An upright Ø12 shaft hangs through a deck and carries two belt pulleys below it. House its bearings above the deck, and let the housing slide to tension a belt.

Datum: shaft axis, deck z = 0, slide along x. Two 6001 bearings (12 × 28 × 8) lie at z = 0 to 8 and z = 45 to 53. The lower locates the shaft; the upper must float on a wave washer of Ø27.6, 1.4 mm high when pressed. A spacer of Ø15.5 turns between them.

The deck has M4 threads at (±10, ±27), and the slide needs ±4 mm. Its slot, 22 mm wide, runs under the shaft.

The two runs of another belt pass the housing at z = 12 to 22, their inner faces 18.7 mm from the axis on either side.

At peak the pulleys are pulled with 320 N at z = -37 and 80 N at z = -15, besides belt tension. 600 a year.

With both pulls in line, the lower bearing takes about 730 N and the upper 330 N. Both are light for a 6001, so alignment matters more than strength. Belt tension adds nothing to these loads if each run is set to half its belt's peak pull, 160 N and 40 N: at the peak the tight run then carries the whole pull and the slack run none. The housing is turned from 6061 bar, then the flange is milled.

The lower seat is 27.99 mm, a light press, and 8 mm deep against a shoulder of Ø23. The upper is a plain 28 mm and 9.4 mm deep: bearing plus wave washer. The Ø23 bore between them clears spacer and inner rings.

The barrel is Ø34, which leaves 3 mm round the bearings but only 1.7 mm to the passing belt. Between z = 9.5 and 24.5 it is turned down to Ø30, for 3.7 mm of air and still 3.5 mm of wall.

The flange is 5 mm thick, Ø70 cut to 40 mm along the slide. That just holds the four slots and their washers.

The part in build123d (millimetres):

```python
"""Bearing housing."""

from build123d import *

CLEAR = {3: 3.4, 4: 4.5, 5: 5.5, 6: 6.6}
PRESS = 0.02
LEAD_IN = 0.5
PLATE_T = 5
TENSION = 8
IDLER_BARREL = 34
IDLER_FLANGE = (70, 40, PLATE_T)
IDLER_H = 53
IDLER_SLOTS = (20, 54)
IDLER_WAIST, IDLER_WAIST_Z = 30, (9.5, 24.5)  # between the runs of the passing belt
BEARING_D = 28
BEARING_W = 8
BEARING_SHOULDER = 23
BEARING_SEAT = BEARING_D - PRESS / 2  # the lower bearing locates the shaft; the upper one floats on a wave washer
WAVE_H = 1.4
UP = (Align.CENTER, Align.CENTER, Align.MIN)
CENTRE = [(0, 0)]


def corners(width, height, centre=(0, 0)):
    return [(centre[0] + i * width / 2, centre[1] + j * height / 2) for i in (-1, 1) for j in (-1, 1)]


def rod(d, z0, z1, at=CENTRE, mode=Mode.ADD):
    with Locations(*[(x, y, min(z0, z1)) for x, y in at]):
        Cylinder(d / 2, abs(z1 - z0), align=UP, mode=mode)


def hole(d, z0, z1, at=CENTRE):
    rod(d, z0, z1, at, Mode.SUBTRACT)


def block(x, y, z, mode=Mode.ADD):
    with Locations((sum(x) / 2, sum(y) / 2, sum(z) / 2)):
        Box(abs(x[1] - x[0]), abs(y[1] - y[0]), abs(z[1] - z[0]), mode=mode)


def both(size):
    return -size / 2, size / 2


def lead_in(d, z, way, at=CENTRE):
    """Chamfers the mouth of a bore that runs from z up (1) or down (-1)."""
    with Locations(*[Pos(x, y, z) * Rot(90 - 90 * way, 0, 0) for x, y in at]):
        Cone(d / 2 + LEAD_IN, d / 2, LEAD_IN, align=UP, mode=Mode.SUBTRACT)


def annulus(inner, outer, z0, z1, centre=(0, 0), mode=Mode.SUBTRACT):
    with BuildSketch(Plane.XY.offset(min(z0, z1))) as ring:
        with Locations(centre):
            Circle(outer / 2)
            Circle(inner / 2, mode=Mode.SUBTRACT)
    extrude(ring.sketch, abs(z1 - z0), mode=mode)


WAVE_Z = IDLER_H - BEARING_W - WAVE_H

d, width, thick = IDLER_FLANGE
with BuildPart() as housing:
    rod(d, 0, thick)
    block(both(width), both(d), (0, thick), Mode.INTERSECT)
    rod(IDLER_BARREL, thick, IDLER_H)
    annulus(IDLER_WAIST, d, *IDLER_WAIST_Z)
    hole(BEARING_SHOULDER, 0, IDLER_H)
    hole(BEARING_SEAT, 0, BEARING_W)
    lead_in(BEARING_SEAT, 0, 1)
    hole(BEARING_D, WAVE_Z, IDLER_H)
    lead_in(BEARING_D, IDLER_H, -1)
    with BuildSketch():
        with Locations(*corners(*IDLER_SLOTS)):
            SlotCenterToCenter(TENSION, CLEAR[4])
    extrude(amount=thick, mode=Mode.SUBTRACT)

result = housing.part
```
